In a desktop arm whose waist servo rides on the turret, the servo's horn must be tied to the fixed base, and this part makes that tie, at 2,000 a year. Centred on the waist axis, it takes four M3 screws on a 14 mm circle at 45°, which come up from below with heads 1.65 mm high, and it stands 3 mm above the base, which offers four M3 screws on a 30 mm circle at 0 and 90°. It carries 2.5 N m of twist at stall and 0.8 N m of tipping, while screw heads on the turret sweep round it at 22.1 mm radius.

Two rings of screws have to be joined in a thin gap, so a flat piece of 2 mm 5052-H32, laser-cut, is enough. At stall each inner screw carries 2.5 / (4 × 0.007) = 89 N and each outer one 42 N.

The outline is a cross with lobes of 6 mm radius round the outer holes. It ends at 21 mm radius, 1.1 mm inside the passing screw heads. Metal further out between the lobes would carry little and is left away.

The cross's inner corners need care. With sharp corners the 3.4 mm holes on the 14 mm circle would break out of the edge. An 8 mm radius there leaves 3.1 mm of metal. The outer holes are drilled to 4.2 mm for clinched standoffs, which set the 3 mm gap and give the base's screws a full thread that the sheet alone could not.

CAD program (build123d, mm):

```python
"""Hub disc."""

from math import cos, radians, sin
from build123d import *

T = 2
M2, M3, M4 = 2, 3, 4
CLEAR = {M2: 2.2, M3: 3.4, M4: 4.2}
CLINCH_NUTS = {M3: (4.2, 6.3, 1.5), M4: (5.4, 7.9, 2)}
CLINCH_D = CLINCH_NUTS[M3][0]
HORN_PCD = 14
HUB_LOBE_R = 6
HUB_SCREW_R = 15


def polar(radius, angle):
    return radius * cos(radians(angle)), radius * sin(radians(angle))


def circle_of(diameter, start=45):
    return [polar(diameter / 2, start + 90 * k) for k in range(4)]


def holes(diameter, places):
    with Locations(*places):
        Circle(diameter / 2, mode=Mode.SUBTRACT)


with BuildPart() as disc:
    with BuildSketch() as cross:
        for angle in (0, 90):
            SlotCenterToCenter(2 * HUB_SCREW_R, 2 * HUB_LOBE_R, rotation=angle)
        fillet([v for v in cross.vertices() if abs(abs(v.X) - abs(v.Y)) < 0.01], HUB_LOBE_R + 2)
        holes(CLINCH_D, circle_of(2 * HUB_SCREW_R, 0))
        holes(CLEAR[M3], circle_of(HORN_PCD))
    extrude(amount=T)

result = disc.part
```
